- Closes the outer face of a wheel rocker on a mobile robot, keeping dirt and fingers off cables and screws.
- The rocker is a closed box that already carries the wheel loads. Its outer face is flat.
- Datum: the ground below the rocker's middle; x along the robot, z up, mm. Everything is symmetrical about x = 0.
- Box edge, upper side: (35, 352), (274, 230), (350, 230), (380, 200), (380, 134).
- Box edge, lower side: (59, 193), (228, 100), (350, 100), (378, 128).
- M5 threads lie flush with the face at (0, 339), (±172, 263), (±128, 181), (±272, 212) and (±350, 211). The last four also clamp the fenders' feet on top.
- Fixed bearing housings, 64 mm in diameter, pass out through the face at (±322, 162).
- Wet ground, grit, occasional knocks. 80 a year.

The box takes the wheel loads, so this piece only has to keep dirt out and stay flat. A 1.5 mm sheet of aluminium 5052-H32 is enough, held at nine points.

It is laser-cut flat with no folds, because the face beneath is flat. The outline follows the box edge exactly, with corners rounded to 4 mm, so nothing stands out to catch. Being symmetrical, one shape serves both sides of the robot.

The screw holes are 5.5 mm for M5. The two large holes are 66 mm, which leaves 1 mm all round the 64 mm bearing housings: the cover then needs no exact fit and takes no load from them. The fenders' feet lie on top and share the four outer screws.

Edges are broken by 0.3 mm, since hands meet them, and the sheet is powder-coated against wet grit.

The part in build123d (millimetres):

```python
"""Rocker cover, drawn lying flat: y here is the brief's z, the height above the ground, and z runs through the sheet."""

import math
from collections import namedtuple
from functools import cache
from build123d import *

CLEAR = {2: 2.4, 2.5: 2.9, 3: 3.4, 4: 4.5, 5: 5.5, 6: 6.6, 8: 9, 10: 11}
COVER_T = 1.5
ROCKER_TOP = [(35, 352), (274, 230), (350, 230), (380, 200), (380, 134)]
ROCKER_UNDER = [(59, 193), (228, 100), (350, 100), (378, 128)]
COVER_SCREWS = [(0, 339), (-172, 263), (172, 263), (-128, 181), (128, 181)]
FENDER_SCREWS = [(272, 212), (350, 211)]
AXLE_X = 322
TYRE_R = 162
CARRIER_R = 32
Drilling = namedtuple("Drilling", "at along d depth tap tap_depth sink ream flat fine", defaults=(0, 0, 0, False, False, 0))
DOWN = (0, 0, -1)


def both_ways(half):
    """A line of points for x > 0, continued by its mirror image."""
    return [(-x, z) for x, z in reversed(half)] + list(half)


def plain(at, along, d, through, sink=0):
    return Drilling(tuple(at), tuple(along), d, through + 0.5, sink=sink)


def chamfered(points):
    """Corners (a, b) or (a, b, chamfer) of a closed outline, as plain points."""
    out = []
    for before, here, after in zip([points[-1], *points], points, [*points[1:], points[0]]):
        if len(here) == 2:
            out.append(tuple(here))
            continue
        for other in (before, after):
            share = here[2] / math.dist(here[:2], other[:2])
            out.append((here[0] + (other[0] - here[0]) * share, here[1] + (other[1] - here[1]) * share))
    return out


def outline(points, plane=Plane.XY, radius=0):
    """A polygon's sketch, its corners chamfered one by one or all rounded."""
    with BuildSketch(plane) as sketch:
        with BuildLine():
            Polyline(*chamfered(points), close=True)
        make_face()
        if radius:
            fillet(sketch.vertices(), radius)
    face = sketch.sketch.face()
    return face if face.normal_at().dot(plane.z_dir) > 0 else -face


def drill_shape(hole):
    r, cone = hole.d / 2, 0 if hole.flat else 0.3 * hole.d
    mouth = hole.sink / 2 + 0.2 if hole.sink else max(hole.tap, hole.d) / 2
    steps = [(r, hole.sink / 2 - r)] if hole.sink else [(mouth, hole.tap_depth), (r, hole.tap_depth)] if hole.tap else []
    points = [(0, -0.2), (mouth, -0.2), *steps, (r, hole.depth), (0, hole.depth + cone)]
    return Plane(hole.at, z_dir=hole.along).location * Rot(0, 0, 37) * Solid.revolve(Face(Wire.make_polygon([(a, 0, b) for a, b in points])), 360, Axis.Z)


def drill(holes):
    """Drills, counterbores and taps the piece that is being built."""
    for kind in ([h for h in holes if h.flat], [h for h in holes if not h.flat]):
        if kind:
            add([drill_shape(h) for h in kind], mode=Mode.SUBTRACT)


def through_plate(points, d, t):
    return [plain((x, y, t), DOWN, d, t) for x, y in points]


TOP_BAND_PATH = both_ways(ROCKER_TOP)[::-1]
UNDER_BAND_PATH = both_ways(ROCKER_UNDER)
FENDER_POSTS = [(k * x, z) for k in (-1, 1) for x, z in FENDER_SCREWS]
AXLES = [(-AXLE_X, TYRE_R), (AXLE_X, TYRE_R)]


@cache
def make_rocker_cover():
    with BuildPart() as cover:
        extrude(outline(UNDER_BAND_PATH + TOP_BAND_PATH, radius=4), COVER_T)
        drill(through_plate(COVER_SCREWS + FENDER_POSTS, CLEAR[5], COVER_T) + through_plate(AXLES, 2 * CARRIER_R + 2, COVER_T))
    return cover.part


result = make_rocker_cover()
```
